This housing hangs a side brush's gearmotor below the base plate of a floor-cleaning robot and keeps hair and dust off it. Taking the plate's flat underside as datum, the motor's mounting face lies 67.5 mm below it and points down, with a 12 mm spigot, 2.4 mm long, and four M3 threads on a 14 mm radius; the motor is 37 mm across for the first 27 mm and 34 mm above that, and its top rises through a 38 mm hole in the plate. The brush turns just below, its hub's top 76 mm under the plate, with up to 1 N m when it snags, which is 12 N at the bristles' tips, 110 mm under the plate; 4,000 a year are needed.

The motor has to sit low, near its brush, so the pod is a deep cup that is open only toward the plate. Dirt can enter only at the shaft, where the flat floor leaves room for a felt ring.

The cup is 70 mm deep outside with a 2.5 mm floor, which puts the motor's face at 67.5 mm. Its bore grows from 40 mm at the floor to 42.6 at the top and clears the 37 mm motor all round. The same lean of about 1 degree on both faces keeps the wall near 2.5 mm and lets the part leave its mould.

A 12.3 mm hole centres the motor's spigot, so the four M3 screws only clamp. At the rim two ears, 3 mm thick, take M4 screws 60 mm apart. A snag puts 12 N × 110 mm = 1.3 N m on the pod. Across the line of the screws the rim, 23.8 mm out, is the lever: 55 N, or 28 N for each screw. Glass-filled nylon is stiff and tough enough for such knocks.

The model, in OpenSCAD:

```openscad
// Brush pod.

$fn = 96;
eps = 0.01;

SIDES = [-1, 1];
// clearance holes, ISO 273 medium
CLEAR_M3 = 3.4;
CLEAR_M4 = 4.5;
INNER_WALL = 2.5;
BASE_Z = 112;

POD_Z = 42;
POD_SCREWS = [for (a = SIDES) [30 * a, 0]];
BRUSH_MOTOR_SCREWS = [for (k = [0:3]) 14 * [cos(45 + 90 * k), sin(45 + 90 * k)]];

POD_H = BASE_Z - POD_Z;
FLANGE_W = 13;
FLANGE_T = 3;


// Holes of diameter d from height z up by h.
module holes(points, d, z, h) {
    for (p = points)
        translate([p[0], p[1], z])
            cylinder(d = d, h = h);
}

// A tapered rod about z, from radius r_low at z to r_top at 0,
// with its lower edge rounded by r and its top extended by over.
module turned(r_low, r_top, z, r, over = 0) {
    rotate_extrude()
        intersection() {
            translate([0, z])
                square([2 * r_top, over - z]);
            offset(r = r)
                offset(delta = -r)
                    polygon([
                        [-r_low, z],
                        [r_low, z],
                        [2 * r_top - r_low, -z],
                        [-r_low, -z]
                    ]);
        }
}

module flange() {
    translate([0, 0, -FLANGE_T])
        linear_extrude(FLANGE_T)
            hull()
                for (p = POD_SCREWS)
                    translate(p)
                        circle(d = FLANGE_W);
}

module brush_pod() {
    difference() {
        union() {
            turned(22.5, 23.8, -POD_H, 3);
            flange();
        }
        turned(20, 21.3, INNER_WALL - POD_H, 0.5, eps);
        holes(POD_SCREWS, CLEAR_M4, -4, 8);
        holes(BRUSH_MOTOR_SCREWS, CLEAR_M3, -POD_H - 1, INNER_WALL + 2);
        holes([[0, 0]], 12.3, -POD_H - 1, INNER_WALL + 2);
    }
}

brush_pod();
```
